Two motors lie side by side in an open bay in a robot's forearm. They need a removable cover that carries on the forearm's shape.

Datum: x forward of the elbow axis, y outward from the forearm's axis, z up. The joint face is at y 62. It has M4 threads at x 366, 436 and 506 with z −75.5 and 52.5, and at x 318 with z −34 and 22. The bay is open from x 330, z −70 to 46.

The motors are 55 mm square, reach out to y 90 and fill x 412 to 535 and z −68 to 42.5; their front flanges, 6 mm thick, have corners of 5 mm radius. Their cables need the room behind them. At x 535 the cover meets a plate whose edge is at y 102. Two M5 screw heads, 5 mm high, stand back from that plate at y 72, z 50 and y 70, z −74. At x 300 the forearm's neck is only about 75 mm out. Stay within y 110. Knocks from fixtures are likely. 200 a year.

The outside has to flow from y 75 at the neck to y 102 at the front plate. That curved, hollow shape would waste most of a milled block, so it is sand cast in A356 over one core, machined on the joint and the ends, and painted.

Beside the motors the flank is 6 mm thick, which stands knocks and leaves 6 mm over their flat sides. The inner room starts at x 335, behind the motors, for their cables. It has 2° of draft and an 18 mm radius round its floor, and stays open toward the front.

Both ends are milled 0.5 mm short of their neighbours, so the cover seats only on the joint face. Two notches at the front corners clear the plate's screw heads. The lower one reaches up to z −60, to clear the lower motor's flange corner too. The cast 18 mm radius alone would pass that corner by only 0.6 mm, and a sand casting can be 1 mm out, so the cover might rest on the motor. The notch leaves 2 mm.

Eight M4 screws hold it, seated in counterbores. The six front seats lie 22 mm above the joint. The two rear ones lie at 17 mm, because the cover is thinner there. The front counterbores break out through the rounded corners, where the screw heads stand up to 2.5 mm out.

The part in CadQuery (millimetres):

```python
"""Motor cover. Outward, the brief's y, is -Y here; levels on SIDE count outward."""

import math
import cadquery as cq

SIDE = "XZ"
DRAFT = 1.2
STOCK = 3  # machining allowance on castings
CLEARANCE = 4.5
COUNTERBORE = 8

FOREARM_FRONT = 535
FLANK, BACK, BELLY, CROWN = 102, 48, -82, 60  # the section: toward the motors, away from them, below and above the axis
FLANK_R, BACK_R = 30, 26
SWELL_FROM, SWELL_TO, NECK = 246, 366, 54  # the neck swells into the full section
BAY_FACE, BAY_REAR, BAY_LOW, BAY_HIGH = 62, 300, -70.5, 46.5
BAY_SPOTS = [(x, z) for x in (366, 436, 506) for z in (-75.5, 52.5)]
BAY_REAR_SPOTS = [(318, -34), (318, 22)]
MOTOR_COVER_NOTCHES = [(43, 75), (-98, -60)]  # the lower one also clears the motor's flange


def forearm_section(x, flank, back, belly, crown, flank_r, back_r):
    """The forearm's section at x, with draft to both sides of the parting."""
    a, b = (math.tan(math.radians(DRAFT)) * run for run in (flank, back))
    corners = [
        (-flank, belly + a, flank_r),
        (0, belly, 0),
        (back, belly + b, back_r),
        (back, crown - b, back_r),
        (0, crown, 0),
        (-flank, crown - a, flank_r),
    ]
    points = [cq.Vector(x, y, z) for y, z, _ in corners]
    turns = []
    for k, (p, (_, _, r)) in enumerate(zip(points, corners)):
        if not r:
            turns.append((p,))
            continue
        before = (p - points[k - 1]).normalized()
        after = (points[(k + 1) % len(points)] - p).normalized()
        half = before.getAngle(after) / 2
        reach = r * math.tan(half)
        middle = p + (after - before).normalized() * (r / math.cos(half) - r)
        turns.append((p - before * reach, middle, p + after * reach))
    edges = []
    for here, following in zip(turns, turns[1:] + turns[:1]):
        if len(here) == 3:
            edges.append(cq.Edge.makeThreePointArc(*here))
        edges.append(cq.Edge.makeLine(here[-1], following[0]))
    return cq.Wire.assembleEdges(edges)


def swelling(neck, full):
    """Sections that pass in an S from the neck to the full forearm."""
    shares = [k / 8 for k in range(9)]
    return [
        forearm_section(
            SWELL_FROM + (SWELL_TO - SWELL_FROM) * t,
            *(a + (b - a) * t * t * (3 - 2 * t) for a, b in zip(neck, full)),
        )
        for t in shares
    ]


# Forearm and motor cover as one shape
full_section = (FLANK, BACK, BELLY, CROWN, FLANK_R, BACK_R)
swell = cq.Solid.makeLoft(swelling((NECK, NECK, -NECK, NECK, 40, 40), full_section))
straight = cq.Solid.extrudeLinear(
    forearm_section(SWELL_TO, *full_section),
    [],
    cq.Vector(FOREARM_FRONT + STOCK - SWELL_TO, 0, 0),
)
forearm_body = cq.Workplane(obj=swell).union(cq.Workplane(obj=straight))

# The cover, between its milled face and ends
rear, front = BAY_REAR + 0.5, FOREARM_FRONT - 0.5
motor_cover_skin = forearm_body.intersect(
    cq.Workplane(SIDE, origin=((rear + front) / 2, -BAY_FACE, 0))
    .rect(front - rear, 280)
    .extrude(FLANK + 1 - BAY_FACE)
)

# The room for the motors
room_low, room_high = BAY_LOW - 1, BAY_HIGH + 1
motor_cover_room = (
    cq.Workplane(SIDE, origin=((335 + 570) / 2, -(BAY_FACE - STOCK), (room_low + room_high) / 2))
    .placeSketch(cq.Sketch().rect(570 - 335, room_high - room_low).vertices().fillet(24))
    .extrude(FLANK - 6 - (BAY_FACE - STOCK), taper=2)
    .faces("<Y")
    .edges()
    .fillet(18)
)
part = motor_cover_skin.cut(motor_cover_room)

for z0, z1 in MOTOR_COVER_NOTCHES:
    part = part.cut(
        cq.Workplane(SIDE, origin=(FOREARM_FRONT, -BAY_FACE, (z0 + z1) / 2))
        .rect(24, z1 - z0)
        .extrude(92 - BAY_FACE)
        .edges("|Y")
        .fillet(6)
    )

# Counterbored M4 screw holes, from the flank inward
flank_plane = cq.Workplane(SIDE, origin=(0, -FLANK, 0))
result = (
    part.copyWorkplane(flank_plane)
    .pushPoints(BAY_SPOTS)
    .cboreHole(CLEARANCE, COUNTERBORE, FLANK - (BAY_FACE + 22))
    .copyWorkplane(flank_plane)
    .pushPoints(BAY_REAR_SPOTS)
    .cboreHole(CLEARANCE, COUNTERBORE, FLANK - (BAY_FACE + 17))
)
```
